The bucket platform of a cleaning trolley has two spare post sockets, kept for later attachments. Until then each must be closed against dirt and water.

- Socket mouth: 44 × 30 mm with 1 mm corners, in the flat top of a block 49 × 35 mm.
- The socket is 32 mm deep and narrows by 0.6° a side.
- The cover is pushed in by hand or with a light tap, stays in when the trolley shakes, and can be prised out again.
- No loose parts, and no holes may be added to the socket.
- Mop water, detergent and alkaline cleaner reach it every day.
- 10,000 a year.

Friction has to hold this cap, but a plug that filled the whole socket would jam or rattle with normal moulding scatter. Contact is therefore limited to eight crush ribs, 1.4 mm wide. They stand 0.66 mm proud of the skirt and 0.2 mm a side over the socket's size. They share its 0.6° taper, so they grip along their length.

A smaller grip could not be relied on. Cap and socket can each be off by about 0.15 mm, so with ribs only 0.04 mm a side over, a small cap in a large socket would have 0.22 mm of play and could shake out. At 0.2 mm a side, 0.1 mm of grip across is left in that case. A large cap in a small socket has 0.35 mm a side to take up. The ribs' rounded crests crush for this, and the skirt still clears the socket by 0.31 mm a side. The ribs' last 2 mm slope back to the skirt so that they enter the mouth.

The skirt is 14 mm deep with walls of about 1.7 mm, thin enough to give a little. The ribs stop 2 mm short of its end, which leads the cap in.

A 3 mm lid, 49 × 35 mm, covers the block's top, with a rounded edge that does not catch cloths. It sheds water but is no seal.

PP resists the cleaners and yields without cracking. The cap comes from a straight-pull mould parted under the lid.

CAD program (FreeCAD, mm):

```python
"""Socket cap."""

import math

import FreeCAD as App
import Part
from FreeCAD import Vector

WALL = 3
DRAFT = 1
RIB_DRAFT = 0.6
SOCKET = (44, 30)
CAP_SKIRT, CAP_GRIP = 14, 0.2
CAP_GAP = 0.46  # between skirt and socket, a side
POST_W = 49
POST_D = 35


def rounded(width, depth, r, z=0):
    """A rectangle with corners of radius r."""
    x, y = width / 2 - r, depth / 2 - r
    centres = [(x, y), (-x, y), (-x, -y), (x, -y)]
    arcs = [
        Part.makeCircle(r, Vector(cx, cy, z), Vector(0, 0, 1), 90 * i, 90 * (i + 1))
        for i, (cx, cy) in enumerate(centres)
    ]
    edges = []
    for arc, following in zip(arcs, arcs[1:] + arcs[:1]):
        start, end = arc.Vertexes[-1].Point, following.Vertexes[0].Point
        edges += [arc, Part.makeLine(start, end)]
    return Part.Wire(edges)


def tapered(width, depth, r, height, taper):
    """A rounded block from z = 0 to height, narrowing by taper degrees a side."""
    inset = abs(height) * math.tan(math.radians(taper))
    base = rounded(width, depth, r)
    end = rounded(width - 2 * inset, depth - 2 * inset, r - inset, height)
    return Part.makeLoft([base, end], True, True)


w, d = (side + 2 * CAP_GRIP for side in SOCKET)  # over the ribs
skirt_w, skirt_d = (side - 2 * CAP_GAP for side in SOCKET)

cap = tapered(POST_W, POST_D, 4, WALL, DRAFT)
top = max(cap.Faces, key=lambda f: f.CenterOfMass.z)
cap = cap.makeFillet(1.5, top.Edges)

# A skirt with eight crush ribs
skirt = tapered(skirt_w, skirt_d, 2, -CAP_SKIRT, RIB_DRAFT)
# Its sloping sides trim the ribs' last 2 mm back to the skirt
lead_in = tapered(skirt_w + 8.4, skirt_d + 8.4, 6, -CAP_SKIRT, 20)
rib_x = tapered(w, 1.4, 0.6, 2 - CAP_SKIRT, RIB_DRAFT)
ribs_x = [
    rib_x.translated(Vector(0, s * d / 4, 0)).common(lead_in) for s in (-1, 1)
]
rib_y = tapered(1.4, d, 0.6, 2 - CAP_SKIRT, RIB_DRAFT)
ribs_y = [
    rib_y.translated(Vector(s * w / 4, 0, 0)).common(lead_in) for s in (-1, 1)
]
pocket = tapered(skirt_w - 3.4, skirt_d - 3.4, 1, CAP_SKIRT, RIB_DRAFT)
pocket = pocket.translated(Vector(0, 0, -CAP_SKIRT))

result = cap.multiFuse([skirt] + ribs_x + ribs_y).cut(pocket).removeSplitter()
Part.show(result)
```
